The driver turns a piston's 4.3 mm lift into 4.3 mm of outward travel for each of two jaws, and pulls them back. Datum: gripper centre on the body's top face, Z up, jaws closed.

Each jaw has a 45° T-slot falling outward, its back through (±7.1, 0, 0). The slot is 8 mm wide and 2.56 mm thick, and the neck 4.2 mm wide. The lips are 2.4 mm thick and start 7.2 mm uphill of that point.

Below, a bush of 8 mm bore lies from Z −3 to −7, with a rod seal under it. The piston seats the rod's end at Z −14.8 in an 8 mm pilot; an M4 screw enters it by 6.4 mm. A cover above leaves room up to Z 7.75 with the driver raised.

The piston pushes 393 N and pulls 353 N. If one jaw is blocked, its lips take 428 N. All faces are greased. 1,500 a year.

Wedge and rod are one piece, so no joint lies between the ramps and the bush. The head is 7.6 mm wide, from Z −2.8 to 2.8; raised, its top is at 7.1, under the cover. Grooves in its sides leave a 3.4 mm blade and ribs 2.5 mm thick, which run in the T-slots with 0.06 mm of play.

The ribs end 1.3 mm downhill. Opening slides them 6.1 mm up the slot, so 7.2 + 1.3 − 6.1 = 2.4 mm stays behind the lips. There 428 N bends the ribs to about 107 MPa and presses on 8.2 mm² with 52 MPa. Hence 420 stainless steel, induction hardened and ground. Lead-ins at the ribs' upper ends help the jaws on.

The rod is turned from the same bar and ground to 7.96 mm, with a relief groove under the head for the wheel. Its end is tapped M4, 7.6 mm deep.

The model, in CadQuery:

```python
"""Driver."""

from math import cos, radians, sin, tan
import cadquery as cq

M4 = 4
TAP_DRILL = {M4: 3.3}
DRILL_POINT = 118
MOUTH = 0.1  # countersink at tapped mouths
LEAD_IN = 0.3
BORE_DEPTH = 18.5
SEAL_LEAD_ANGLE = 30  # way in for the seals
KEEL_Z = -2.8
RAMP_ANGLE, RAMP_X = 45, 7.1  # at 45 degrees jaw and piston travel alike
RAMP_END = 1.3
DRIVER_TOP, DRIVER_W, BLADE_T = 2.8, 7.6, 3.4
RIB_T, RIB_GROOVE_W, RIB_ROOT_R = 2.5, 3.1, 0.3
RIB_GAP = 5  # between the ribs' upper ends, where it leaves a lead-in on each
ROD_BORE, ROD_PLAY = 8, 0.04
RELIEF_D, RELIEF_W = 7.5, 0.8  # run-out for the grinding wheels
ROD_THREAD, ROD_DRILL = 7.6, 8.7  # M4 depths
HUB_H = 4.8
PILOT_DEPTH = 1.1
RAMP_WAY = cq.Vector(cos(radians(RAMP_ANGLE)), 0, -sin(radians(RAMP_ANGLE)))
RAMP_SECTION = cq.Plane((RAMP_X, 0, 0), (0, -1, 0), RAMP_WAY)  # sketches across the ramp and under its back
ROD_D = ROD_BORE - ROD_PLAY
SEAL_LEAD = LEAD_IN / tan(radians(SEAL_LEAD_ANGLE))
PILOT_Z = HUB_H - PILOT_DEPTH
ROD_Z = PILOT_Z - BORE_DEPTH


def point_length(d):
    """Length of a twist drill's point."""
    return d / 2 / tan(radians(DRILL_POINT / 2))


def turned(outline):
    """A round body from its half section (radius, z)."""
    return cq.Workplane("XZ").polyline(outline).close().revolve(360, (0, 0), (0, 1))


def tapped_hole(size, depth, drill_depth):
    """A tapped hole down from z = 0, with its countersink, pilot hole and drill point."""
    drill_d = TAP_DRILL[size]
    return turned([(0, 0), (0, -drill_depth - point_length(drill_d)), (drill_d / 2, -drill_depth),
                   (drill_d / 2, -depth), (size / 2, -depth), (size / 2, -MOUTH), (size / 2 + MOUTH, 0)])


def driver_outline():
    """Corners (x, z) of the +X half of the driver's head, from its top down."""
    tip = cq.Vector(RAMP_X, 0, 0) + RAMP_WAY * RAMP_END
    slope = tan(radians(RAMP_ANGLE))
    return [(tip.x - (DRIVER_TOP - tip.z) / slope, DRIVER_TOP), (tip.x, tip.z), (tip.x - (tip.z - KEEL_Z) * slope, KEEL_Z)]


# Wedge with a T-ribbed ramp for each jaw, closed, about the gripper's centre
screw_hole = tapped_hole(M4, ROD_THREAD, ROD_DRILL)
rod = turned([(0, KEEL_Z), (0, ROD_Z), (ROD_D / 2 - LEAD_IN, ROD_Z), (ROD_D / 2, ROD_Z + SEAL_LEAD),
              (ROD_D / 2, KEEL_Z - RELIEF_W), (RELIEF_D / 2, KEEL_Z - RELIEF_W), (RELIEF_D / 2, KEEL_Z)])
half = driver_outline()
driver = (
    cq.Workplane("XZ")
    .polyline(half[::-1] + [(-x, z) for x, z in half])
    .close()
    .extrude(DRIVER_W / 2, both=True)
    .union(rod)
)

# Two crossed grooves in each side leave the blade and the four ribs
groove_section = (
    cq.Sketch()
    .push([(side * (BLADE_T + DRIVER_W) / 2, RIB_T + RIB_GROOVE_W / 2) for side in (1, -1)])
    .rect(DRIVER_W, RIB_GROOVE_W)
    .reset()
    .vertices()
    .fillet(RIB_ROOT_R)
)
grooves = cq.Workplane(RAMP_SECTION).placeSketch(groove_section).extrude(2 * RAMP_X, both=True)
for turn in (0, 180):
    driver = driver.cut(grooves.rotate((0, 0, 0), (0, 0, 1), turn))

# Lead-ins at the ribs' upper ends
lead_ins = (
    cq.Workplane("XY", origin=(0, 0, DRIVER_TOP))
    .pushPoints([(0, side * (BLADE_T + DRIVER_W) / 2) for side in (1, -1)])
    .rect(RIB_GAP, DRIVER_W)
    .extrude(-RIB_T)
    .edges("|Z")
    .fillet(RIB_ROOT_R)
)
driver = driver.cut(lead_ins)
driver = driver.cut(screw_hole.rotate((0, 0, 0), (1, 0, 0), 180).translate((0, 0, ROD_Z)))

result = driver
```
